- The walking surface of one half of a cleanroom air shower's chamber. Two per machine, 200 a year.
- Datum: the machine's end face, the passage's centreline and the site floor.
- It is bonded to a flat aluminium honeycomb panel whose top is at 60.1 mm. The panel takes the bending.
- Room: 1640 mm between the side cabinets, and from the back of the door frame at 60 mm to the other half's floor at 1000 mm. Silicone must seal it all round.
- The door's threshold is 61 mm high, and wheels must cross without a step.
- Traffic is shoes and carts of 300 kg on four castors, about 750 N each.
- To earth it, a steel tube under the panel has a pilot hole for a 4.2 mm tapping screw, 808 mm right of the centreline and 500 mm inside the end face.
- It is wiped with 70% isopropanol.

Castors would wear through paint, so this surface is bare 304 stainless. The honeycomb panel carries the load and the sheet only has to resist wear, so 0.91 mm is enough. It brings the tread to 60.1 + 0.9 = 61 mm, level with the threshold. It weighs 1.634 x 0.9355 m x 0.91 mm x 7.9 = 11 kg.

The sheet is one flat piece of 1634 x 935.5 mm, so there is no seam inside the half to collect dirt. It stops 3 mm short of the cabinets and the door frame, and 1.5 mm short of the middle of the machine, where the other half does the same. Every joint is then 3 mm wide, which lets a silicone bead in.

Adhesive is no dependable earth path, so a screw makes the connection. Its 4.6 mm clearance hole lies 9 mm from the sheet's edge, over the pilot in the tube. A laser cuts outline and hole in one setting.

The part in CadQuery (millimetres):

```python
"""Floor sheet.

x = 0 is the passage's centreline. y = 0 lies 500 mm inside the machine's end face, which is toward -y.
z = 0 is the sheet's underside, 60.1 mm above the site floor.
"""

import cadquery as cq

THIN = 0.91
TAPPING_CLEAR = 4.6
WIDTH = 2400
DEPTH = 2000
MODULE = DEPTH / 2
CABINET = 380
PASSAGE = WIDTH - 2 * CABINET
FLOOR_JOINT = 3
FLOOR_SCREW_INSET = 12
FRAME_DEPTH = 60


def middle(span):
    return (span[0] + span[1]) / 2


def length(span):
    return span[1] - span[0]


def holes(plane, points, d, reach=4):
    """Round holes that run so far to each side of a plane."""
    return cq.Workplane(plane).pushPoints(points).circle(d / 2).extrude(reach, both=True)


def floor_outline():
    """A module's floor, from behind the threshold to the middle of the chamber."""
    run = (FRAME_DEPTH + FLOOR_JOINT - MODULE / 2, (MODULE - FLOOR_JOINT) / 2)
    return (
        cq.Workplane("XY")
        .center(0, middle(run))
        .rect(PASSAGE - 2 * FLOOR_JOINT, length(run))
    )


t = THIN

layer = (
    floor_outline()
    .extrude(t)
    .cut(holes("XY", [(PASSAGE / 2 - FLOOR_SCREW_INSET, 0)], TAPPING_CLEAR, t))
)

result = layer
```
